Between a tinted control film and the moulded panel under it lies a layer that bonds the two and blocks stray light. It is wanted for a laboratory hotplate, 8,000 a year. Positions run from the middle of the panel's straight rear edge, u right and v up the slope.

- Film and panel are 140 wide, with sides to v = −62.2 and a front bowed to v = −74. The film's edge lies 0.2 inside, and this layer must not show beyond it.
- Display window: 64.5 × 20.5 at (−28.3, −26.5), in a clear pane 68.5 × 24.5 that this layer must also hold.
- Two keys at (−35.5, −51.6) and (−12.5, −51.6), over Ø13 holes in the panel. A Ø3.3 stem rises through each to the film, which is embossed 0.4 mm high there, Ø13 at the foot and Ø11 on top, and goes down 0.3 mm when pressed. Lamps below should light a ring round the key and nothing else.
- Knob collar, Ø10.7, at (45, −28.4).
- Total thickness 0.3 mm at most.

The layer has to bond on both sides and mask light, so it is opaque polyester with adhesive on both faces, 0.25 mm thick, cut by laser. A steel-rule die can't hold two rules 1 mm apart, as the arcs round the keys would need. The laser cuts every opening in one setting.

The outline and the Ø11.4 knob hole follow the film, so no adhesive is exposed at the edges. The display opening is 64.5 × 20.5, which leaves a 2 mm border stuck to the pane on every side.

A full ring of light would cut the middle of each key loose. I therefore open two arcs, 1 mm wide between Ø11 and Ø13, and leave two bridges 3 mm wide. The bridges hold a disc that hides the switch. A Ø4.5 hole in the disc gives the stem 0.6 mm a side, so it moves without rubbing.

That gap also lets lamplight up round the stem. Under a bare film a second ring, 0.6 mm wide, would glow in the middle of each key, where nothing should. So I ask the film's designer for an opaque print, Ø11, on the film's back over each key. It covers the Ø4.5 hole and leaves the arcs clear. The film doesn't have this print yet, and until it does, the second ring glows.

The disc's upper face is sticky too. A full press brings the film within 0.4 − 0.3 = 0.1 mm of it, and on bare adhesive an off-centre push could stick the key down. A varnish, printed over Ø13 at each key before the laser cuts, deadens the upper adhesive there. It adds about 0.01 mm, which makes the layer 0.26 mm thick at the keys, within the 0.3 mm allowed. Outside Ø13 the film is bonded all round.

The part in build123d (millimetres):

```python
"""Film backing. The film's adhesive layer, open over the display, the switches' stems and the two arcs round each key that its lamp lights."""

from build123d import *

PANEL_HALF_W = 70
PANEL_SIDE_V = -62.2
PANEL_NOSE_V = -74
FILM_T = 0.25
BACKING_T = 0.25
FACE_W = -FILM_T - BACKING_T
WINDOW_AT = (-28.3, -26.5)
WINDOW = (64.5, 20.5)
KEYS = [(-35.5, -51.6), (-12.5, -51.6)]
KEY_D = 13
KEY_SLOPE = 1
KEY_BRIDGE, KEY_STEM_HOLE = 3, 4.5
KNOB_AT = (45, -28.4)
KNOB_COLLAR_D = 10.6
FILM_EDGE, FILM_R, FILM_KNOB_HOLE = 0.2, 0.8, KNOB_COLLAR_D + 0.8


def bowed(half_w, rear, corner, nose, inset=0, r=0):
    """An outline with straight sides and rear and a bowed front."""
    with BuildSketch() as outline:
        with BuildLine():
            Polyline((half_w, corner), (half_w, rear), (-half_w, rear), (-half_w, corner))
            ThreePointArc((-half_w, corner), (0, nose), (half_w, corner))
        make_face()
        if inset:
            offset(amount=-inset, kind=Kind.INTERSECTION)
        if r:
            fillet(outline.vertices(), r)
    return outline.sketch


def panel_plan(inset, r, setback=0):
    return bowed(PANEL_HALF_W, 0, PANEL_SIDE_V + setback, PANEL_NOSE_V + setback, inset, r)


def film_outline():
    with BuildSketch() as outline:
        add(panel_plan(FILM_EDGE, FILM_R))
        with Locations(KNOB_AT):
            Circle(FILM_KNOB_HOLE / 2, mode=Mode.SUBTRACT)
    return outline.sketch


with BuildSketch() as key:
    Circle(KEY_D / 2)
    Circle(KEY_D / 2 - KEY_SLOPE, mode=Mode.SUBTRACT)
    Rectangle(2 * KEY_D, KEY_BRIDGE, mode=Mode.SUBTRACT)
    Circle(KEY_STEM_HOLE / 2)  # the gap round the stem needs an opaque print on the film above
with BuildPart() as backing:
    with BuildSketch(Plane.XY.offset(FACE_W)):
        add(film_outline())
        with Locations(WINDOW_AT):
            RectangleRounded(*WINDOW, 0.5, mode=Mode.SUBTRACT)
        with Locations(*KEYS):
            add(key.sketch, mode=Mode.SUBTRACT)
    extrude(amount=BACKING_T)  # adhesive on both faces; varnish, not modelled, deadens the upper one over KEY_D at each key

result = backing.part
```
